A floor squeegee sucks water up between two rubber blades, and each end of that channel must be closed.

- Datum: the blades' lower edges.
- The channel is 50 mm wide between the blades, and the bar that carries them forms its roof, 29 mm up.
- At work the blades bend, and the roof comes down by 2 mm.
- The water comes in through seven notches in the front blade's lower edge, each 6 mm wide and 8 mm high.
- The part must not push the blades apart or drag on the floor.
- Suction: at most 18 kPa.
- It sits in dirty water and detergent, and flexes with the blades.
- Quantity: 600 a year.

The part has to give with the blades and soak up no water, so I choose closed-cell foam. It is a plain block, cut to length from strip; no tool is needed.

The section is 49.5 × 26 mm. The width is 0.5 mm less than the channel, so the blades hang straight. The height leaves 3 mm under the block, and 1 mm once the blades have bent by 2 mm. The foam therefore never rubs on the floor. The price is an air leak of 50 × 1 = 50 mm² under each block. The two make 100 mm², less than a third of the notches that let the water in (7 × 6 × 8 = 336 mm²). A block 24 mm high would leave 3 mm at work, or 300 mm² under the two: nearly as much as the notches, so it would not close the channel.

Glued to the roof, the block is 25 mm long, which gives 49.5 × 25 = 1,240 mm² of glue. Full suction pulls on its end with 0.018 × 49.5 × 26 = 23 N, or 0.02 MPa of shear in the joint. The pull acts 13 mm below the glue, which adds 23 × 13 / (49.5 × 25² / 6) = 0.06 MPa of tension at the joint's outer edge. Both are little for foam and glue alike.

The part in CadQuery (millimetres):

```python
"""End block. Closes the suction channel between the blades.

It is drawn on end: x runs across the channel, y is the height and z runs along the channel.
The origin is the middle of the outer end, 16 mm above the blades' lower edges.
"""

import cadquery as cq

END_BLOCK = (49.5, 26, 25)  # the height leaves 1 mm above the floor at work

result = cq.Workplane("XY").box(*END_BLOCK, centered=(True, True, False))
```
